One finger must free the hinged front of a plug-in rectifier, with less than 15 N, and the front must lock again by itself when shut. The part turns on a knurled 2.5 mm pin between two lugs 24.8 mm apart; the pin's axis is the datum.

The front's steel plate lies 4.5 mm behind it, and its lower edge, 3.2 mm below the axis, stops the hook's rise. A coil spring, 5.2 mm outside and 4.2 mm inside, presses forwards from that plate, 7.8 mm above the axis, with 4 N when 8.3 mm long. A window in the front cover, 25 mm wide, spans 0.7 to 13.2 mm above the axis. The shelf's steel deck is 1.2 mm thick, its underside 2.9 mm below the axis. It starts 6.5 mm behind the axis and has an opening from 9 to 13.5 mm behind, 12 mm wide. A pull on the locked front loads the catch with about 48 N. Make 8,000 a year, flame-resistant.

Button and hook are one rocker, so the finger's push above the pin lowers the hook behind it with no link between. The button is 24 mm wide, 0.5 mm clear of the window on each side.

The hook passes 0.3 mm under the deck and rises 1.9 mm into the opening. Its barb stands 10 mm behind the pin, so it is free after 11 degrees; a heel stops the button on the steel plate at 22. The barb's sloped rear rides down under the deck's edge as the front shuts, and the spring lifts it into place. The spring asks 4 to 7 N of a finger level with it, but over 15 N on the button's lowest 2 mm.

Glass-filled, flame-retardant PA6 is stiff. The arm, 9 x 2.5 mm, sees about 13 MPa at 48 N. The part is moulded along the pin and parted in the middle, so the hole narrows to a waist where the pin's knurl bites.

CAD program (CadQuery, mm):

```python
"""Latch button. Button and hook in one rocker: the hook reaches under the deck's lip and rises into its seat.

x and z count from the shelf's origin, not from the pin, and y from the button's middle: the pin's axis runs along y at x = -10.5, z = 24.2. x points to the rear and z up.
"""

from math import cos, radians, sin, tan
import cadquery as cq

CATCH_X = -1.5
DOOR_X = -6
DRAFT = 1
BUTTON_W = 24
BUTTON_Z = (25.5, 36)
PIN_X = -10.5
PIN_Z = 24.2
PIN_D = 2.5
LATCH_SWING = 22
TONGUE_Z, BARB_Z, BARB_PLAY, HOOK_W = 21, 23.2, 1, 9
SPRING_Z = 32
SPRING_SEAT = -14.3


def drafted(points, width):
    """Prism across the button, with draft from its middle to both ends."""
    middle = cq.Workplane("XZ").polyline(points).close().val()
    end = middle.offset2D(-width / 2 * tan(radians(DRAFT / 2)), "intersection")[0]
    half = cq.Solid.makeLoft([middle, end.moved(cq.Location((0, width / 2, 0)))], True)
    return cq.Workplane(obj=half).mirror("XZ", union=True)


def pin_round(r, r_end):
    """Round body about the pin, r in the middle and r_end at both ends."""
    return (
        cq.Workplane("XZ", origin=(PIN_X, 0, PIN_Z))
        .circle(r)
        .workplane(offset=BUTTON_W / 2)
        .circle(r_end)
        .loft(ruled=True)
        .mirror("XZ", union=True)
    )


(z0, z1), a = BUTTON_Z, radians(LATCH_SWING)
heel = PIN_X + (DOOR_X - PIN_X - 4.5 * sin(a)) / cos(a), PIN_Z + 4.5  # meets the door when the button is right in
barb = CATCH_X + BARB_PLAY
lean = BUTTON_W / 2 * tan(radians(DRAFT / 2))

button = drafted(
    [(-15.9, z0), (PIN_X, z0 - 0.4), (PIN_X, z0 + 1.8), (SPRING_SEAT, z0 + 2), (SPRING_SEAT, z1), (-16.7, z1)],
    BUTTON_W,
)
hook = drafted(
    [(PIN_X - 1.5, PIN_Z - 2), (PIN_X + 1, TONGUE_Z - 2.5), (barb + 2.7, TONGUE_Z - 2.5), (barb + 2.7, TONGUE_Z - 1), (barb + 0.4, BARB_Z),
     (barb, BARB_Z), (barb, TONGUE_Z), (PIN_X + 3, TONGUE_Z), (heel[0], heel[1] - 1.5), heel, (heel[0] - 1.5, heel[1]), (PIN_X, PIN_Z + 2)],
    HOOK_W,
)
spring_peg = (
    cq.Workplane("YZ", origin=(SPRING_SEAT - 0.5, 0, SPRING_Z))
    .circle(3.8 / 2)
    .workplane(offset=3)
    .circle(2.8 / 2)
    .loft(ruled=True)
)

# the pin's knurl bites into the waist of this hole
pin_r = (PIN_D - 0.05) / 2
pin_hole = pin_round(pin_r, pin_r + lean)

result = (
    button
    .union(pin_round(2.9, 2.9 - lean))
    .union(hook)
    .union(spring_peg)
    .cut(pin_hole)
)
```
